The large wheel of a drone's rotor drive takes power from a small motor's pinion and also passes the rotor's lift to a bearing. 400,000 a year.

Datum: upper face of the shaft's head, on the shaft's axis.

- Pinion: acetal, 9 teeth, module 0.4, 20°, profile shift +0.35, axis 11.2 mm away, teeth from 0 to 2.7 mm. Ratio about 5.2.
- Shaft: knurled 2.1 mm from 0 to 3.8 mm, with a 3.2 mm head below.
- Bearing: a bronze bush, 4 mm across, whose lower face is at 4.5 mm. The shaft floats 0.2 mm up from the place given here and 0.3 mm down; in flight it is up, and the wheel runs against the bush.
- The motor's can overhangs the wheel's edge from 3.4 mm up.
- Free radius: 10 mm.
- Torque 7 mN m at 5,800 rpm, lift 0.45 N. A jammed rotor brings 19 mN m for up to 0.2 s.
- Oil only from the bush, some dust.

At the 11.2 mm centre distance a 9-tooth pinion of module 0.4 needs 47 teeth, which gives 5.22. A shift of -0.35 matches the pinion's. The tip diameter is 19.3 mm, inside the free radius.

Nylon PA6 runs quietly on acetal and stands dry rubbing on the bush. The tooth force is 7 / 9.4 = 0.74 N in flight, and 19 / 9.4 = 2.0 N with the rotor jammed. At a tooth's tip, 0.9 mm above a root 0.69 mm thick, 2.0 N on the 1.5 mm of face that meets the pinion in flight gives 6 x 2.0 x 0.9 / (1.5 x 0.69²) = 15 MPa. Moist PA6 yields at about 40 MPa, so a face 1.7 mm wide is ample. The teeth lie from 1.0 to 2.7 mm, within the pinion's length and 0.7 mm under the motor's can. In flight they ride 0.2 mm higher: 1.5 mm of their width still meets the pinion, and 0.5 mm is left under the can.

The middle is longer than the rim. A 5.2 mm boss rests on the shaft's head, and a 4.2 mm hub rises to 4.3 mm, where its end face carries the lift. The 2.02 mm bore grips the knurl by 0.08 mm. Five spokes, 1.3 mm wide, save mass and keep the moulded section even. The gates sit on the lower boss, away from the thrust face.

The part in build123d (millimetres):

```python
"""Spur gear. Its origin is the teeth's lower face, 1 mm above the brief's datum. The constants ending in _Z count from the ground under the drone, 15 mm below that datum."""

import math
from functools import cache
from build123d import *

DRAFT = 0.8  # degrees
KNURL_GRIP = 0.08
MODULE = 0.4
WHEEL_TEETH = 47
SHIFT = 0.35
BACKLASH = 0.14
WHEEL_Z, WHEEL_WIDTH, WHEEL_RIM_R, WHEEL_HUB_D, WHEEL_BOSS_D, WHEEL_SPOKES = 16, 1.7, 7.6, 4.4, 5.2, 5
SHAFT_Z = 15
SHAFT_SEAT_D = 2.1
BUSH_PROUD = 0.3
TUBE_Z = 19.8
FLOAT_UP = 0.2
HUB_TOP_Z = TUBE_Z - BUSH_PROUD - FLOAT_UP


def peg(d, narrow_z, wide_z, at=(0, 0), draft=DRAFT):
    """A drafted boss or core pin."""
    length = abs(wide_z - narrow_z)
    return Solid.make_cone(d / 2, d / 2 + length * math.tan(math.radians(draft)), length, Plane((*at, narrow_z), z_dir=(0, 0, wide_z - narrow_z)))


def rod(d, z0, z1, at=(0, 0)):
    return Solid.make_cylinder(d / 2, z1 - z0, Plane((*at, z0)))


def gear_outline(teeth, shift):
    """Involute teeth, 20 degrees; the first points along +x."""
    pressure = math.radians(20)
    involute = lambda a: math.tan(a) - a
    pitch = MODULE * teeth / 2
    base, root, tip = pitch * math.cos(pressure), pitch + MODULE * (shift - 1.25), pitch + MODULE * (shift + (0.85 if shift > 0 else 1))
    thick = MODULE * (math.pi / 2 + 2 * shift * math.tan(pressure)) - BACKLASH / 2
    half = lambda r: thick / 2 / pitch + involute(pressure) - involute(math.acos(min(base / r, 1)))
    point = lambda r, a: (r * math.cos(a), r * math.sin(a))
    radii = (base, (base + tip) / 2, tip)
    with BuildSketch() as outline:
        with BuildLine():
            for k in range(teeth):
                a, step = 2 * math.pi * k / teeth, 2 * math.pi / teeth
                for side in (-1, 1):
                    ThreePointArc(*(point(r, a + side * half(r)) for r in radii))
                Line(point(tip, a - half(tip)), point(tip, a + half(tip)))
                Polyline(point(base, a + half(base)), point(root, a + half(base)), point(root, a + step - half(base)), point(base, a + step - half(base)))
        make_face()
    return outline.sketch


@cache
def make_spur_gear():
    with BuildPart() as wheel:
        with BuildSketch():
            add(gear_outline(WHEEL_TEETH, -SHIFT))
            Circle(WHEEL_RIM_R, mode=Mode.SUBTRACT)
            with PolarLocations(WHEEL_RIM_R / 2 + 0.3, WHEEL_SPOKES):
                Rectangle(WHEEL_RIM_R, 1.3)
        extrude(amount=WHEEL_WIDTH, dir=(0, 0, 1))
        add(rod(WHEEL_BOSS_D, SHAFT_Z - WHEEL_Z, WHEEL_WIDTH))
        add(peg(WHEEL_HUB_D - 0.2, HUB_TOP_Z - WHEEL_Z, WHEEL_WIDTH))
        Hole((SHAFT_SEAT_D - KNURL_GRIP) / 2)
    return wheel.part


result = make_spur_gear()
```
